A hollow post on a robot's carriage holds up the end of a cable chain, and the cables run down inside it. This is its base.
- The post is a rectangular tube, 40 x 80 outside with a 2 mm wall, standing on top.
- The cables go on down through the deck, so the tube's bore must stay open.
- The deck has two tapped M8 holes on the tube's long axis, 58 mm either side of its middle. The post must come off with a hex key.
- The chain pulls with up to 100 N across the tube's narrow side, 273 mm above the deck.
- 30 a year.

The pull tips the post about its narrow side: 100 N x 0.273 m = 27 N m. That sets the foot's width. At 60 mm it tips over an edge 30 mm from the screws, and each screw holds about 455 N, little for an M8.

The foot is 144 mm long, which leaves 14 mm beyond the screw centres. A screw's head stays 11 mm from the tube, so weld and key both have room. Between screw and tube the plate bends at 455 x 18 / 360 = 23 MPa with 6 mm of S235.

The opening is 36 x 76, the same as the tube's bore, so the cables meet no step. Outline, opening and two 9 mm holes are one laser cut.

CAD program (CadQuery, mm):

```python
"""Duct foot."""

import cadquery as cq

CLEAR = {5: 5.5, 6: 6.6, 8: 9, 10: 11, 12: 13.5, 16: 17.5, 20: 22}
DUCT = (40, 80)
DUCT_FOOT_T, DUCT_SCREWS = 6, [(0, -58), (0, 58)]

opening = (
    cq.Workplane("XY")
    .rect(DUCT[0] - 4, DUCT[1] - 4)
    .extrude(DUCT_FOOT_T)
    .edges("|Z")
    .fillet(3)
)

foot = (
    cq.Workplane("XY")
    .rect(DUCT[0] + 20, 144)
    .extrude(DUCT_FOOT_T)
    .edges("|Z")
    .fillet(6)
    .cut(opening)
    .pushPoints(DUCT_SCREWS)
    .circle(CLEAR[8] / 2)
    .cutThruAll()
)

result = foot
```
